This part closes a waterproof servo from below and carries away the heat of its power transistors. Heights run from the cover's underside, x from its middle toward the output.
- Housing above: 40 x 20 with R2 corners, lower face at 2.6. A 0.6 thick skirt hangs from it to 1.15 along each side and ends about 5 short of the corners.
- A 0.7 rubber cord seals the joint, inside the skirt.
- Four M2 screws on 36 x 16 enter from below; heads 3.5 across and 1.3 high, at most 0.5 proud.
- Motor terminals, 3 x 8 at x = -9.55, reach down to 1.3. A 0.2 film insulates them.
- Six transistors face down at 5.65, within 6 x 8 about x = 6.8, with a 1 mm soft thermal pad below them.
- IP67, mud and fresh water. 2,000 a year.

Heat has to leave through this piece, so it is aluminium: 6061-T6, milled from flat bar and anodised. At 2,000 a year it needs no die.

The motor terminals set the floor. At 0.8 mm thick, with the 0.2 mm film on it, it leaves 0.3 mm below them. Under the transistors a 6 x 8 mm pedestal rises to 4.85 mm, which squeezes the pad from 1 to 0.8 mm.

The cord lies round a 0.8 mm lip, on a face 0.53 mm below the housing, so it is squeezed by 24 %. The corners stand at the full 2.6 mm and meet the housing metal to metal. The screws then clamp solid material and the squeeze stays fixed. Along the sides the edge drops to 1.1 mm to clear the skirt.

Corner recesses 0.9 mm deep take the screw heads, which stand 0.4 mm proud, and leave 1.7 mm of metal round the screw holes.

The model, in FreeCAD:

```python
"""Bottom cover."""

import math
import FreeCAD as App
import Part
from FreeCAD import Vector

CASE_L = 40
CASE_W = 20
CASE_R = 2  # upright corners
COVER_T = 1.1  # the bottom cover's edge
CORNER_Z, CORNER_L = 2.6, 5  # the cover's corner blocks
RECESS_H, RECESS_R = 0.9, 2.15  # for the screw heads
SCREW_X, SCREW_Y = 18, 8
SCREW_CLEAR = 2.2
OCTAGON_CUT, OCTAGON_R = 5.4, 4.2
GLAND_W = 0.53
LOWER_GLAND_L = 0.95
LIP_T = 0.8
SKIRT, NOTCH_R = 0.6, 0.6  # the wall outside the lower ring, and its ends
COVER_PLAY, SKIRT_GAP = 0.03, 0.05  # cover in the skirt, a side; under the skirt, and off either piece at its ends
COVER_FLOOR = 0.8
COVER_LIP = SKIRT + LOWER_GLAND_L  # the lower ring is stretched on it, clear of the skirt
COVER_WALL = COVER_LIP + LIP_T
POWER_BOARD_Z = 6.4  # lead and phase wires are soldered to its underside, with the cover off
FET_T = 0.75
LOW_FET_X = 5.4
HIGH_FET_X = 8.2
PAD_L, PAD_W, PAD_T, PAD_SQUEEZE = 6, 8, 1, 0.2  # thermal pad, on a pedestal of the cover
PEDESTAL_R, PEDESTAL_Z = 1, POWER_BOARD_Z - FET_T - PAD_T + PAD_SQUEEZE
BRIDGE_X = (LOW_FET_X + HIGH_FET_X) / 2
QUADRANTS = ((1, 1), (-1, 1), (-1, -1), (1, -1))
CASE_SCREWS = [(sx * SCREW_X, sy * SCREW_Y) for sx, sy in QUADRANTS]


def round_uprights(prism, radius):
    uprights = [e for e in prism.Edges if abs(e.Vertexes[0].Z - e.Vertexes[-1].Z) > 1e-6]
    return prism.makeFillet(radius, uprights)


def centred_box(length, width, height, x=0, y=0, z=0):
    """A box on z, centred on x and y."""
    return Part.makeBox(length, width, height, Vector(x - length / 2, y - width / 2, z))


def case_outline():
    return round_uprights(centred_box(CASE_L, CASE_W, CORNER_Z), CASE_R)


def octagon(inset):
    """The line that walls, lips and seam rings follow, `inset` inside the case's sides."""
    x, y = CASE_L / 2 - inset, CASE_W / 2 - inset
    c = OCTAGON_CUT - inset * (2 - math.sqrt(2))
    points = [
        Vector(x, y - c), Vector(x - c, y), Vector(c - x, y), Vector(-x, y - c),
        Vector(-x, c - y), Vector(c - x, -y), Vector(x - c, -y), Vector(x, c - y),
    ]
    outline = Part.Face(Part.makePolygon(points + points[:1]))
    return round_uprights(outline.extrude(Vector(0, 0, CORNER_Z)), OCTAGON_R - inset)


def beyond_screws(x, y, radius):
    """From each screw outward to past the case's sides."""
    middle_x, middle_y = x - radius + CASE_W / 2, y - radius + CASE_W / 2
    return [
        round_uprights(centred_box(CASE_W, CASE_W, RECESS_H, sx * middle_x, sy * middle_y), radius)
        for sx, sy in QUADRANTS
    ]


def skirt_outline(inward, along):
    """The four strips of the middle case's wall that reach down between the cover's corner blocks."""
    thickness = 4 * SKIRT + 2 * inward
    strips = []
    for side in (-1, 1):
        strips.append(centred_box(CASE_L - 2 * CORNER_L + 2 * along, thickness, CORNER_Z,
                                  y=side * (CASE_W / 2 + SKIRT), z=COVER_T))
        strips.append(centred_box(thickness, CASE_W - 2 * CORNER_L + 2 * along, CORNER_Z,
                                  x=side * (CASE_L / 2 + SKIRT), z=COVER_T))
    return [round_uprights(strip, NOTCH_R) for strip in strips]


def corner_pads():
    """The cover's corner blocks, outside the lower seam ring."""
    ring = octagon(SKIRT)
    return [
        centred_box(2 * CORNER_L, 2 * CORNER_L, CORNER_Z, sx * CASE_L / 2, sy * CASE_W / 2).cut(ring)
        for sx, sy in QUADRANTS
    ]


cover = case_outline()
for strip in skirt_outline(COVER_PLAY, SKIRT_GAP):
    cover = cover.cut(strip)
for recess in beyond_screws(SCREW_X, SCREW_Y, RECESS_R):
    cover = cover.cut(recess)
for x, y in CASE_SCREWS:
    cover = cover.cut(Part.makeCylinder(SCREW_CLEAR / 2, CORNER_Z + 2, Vector(x, y, -1)))

# gland of the lower seam ring, the pocket inside its lip and the pedestal
gland = case_outline()
for pad in corner_pads():
    gland = gland.cut(pad)
gland = gland.cut(octagon(COVER_LIP))
cover = cover.cut(gland.translated(Vector(0, 0, CORNER_Z - GLAND_W)))
cover = cover.cut(octagon(COVER_WALL).translated(Vector(0, 0, COVER_FLOOR)))
pedestal = round_uprights(centred_box(PAD_L, PAD_W, PEDESTAL_Z, x=BRIDGE_X), PEDESTAL_R)
cover = cover.fuse(pedestal).removeSplitter()

result = cover
Part.show(result)
```
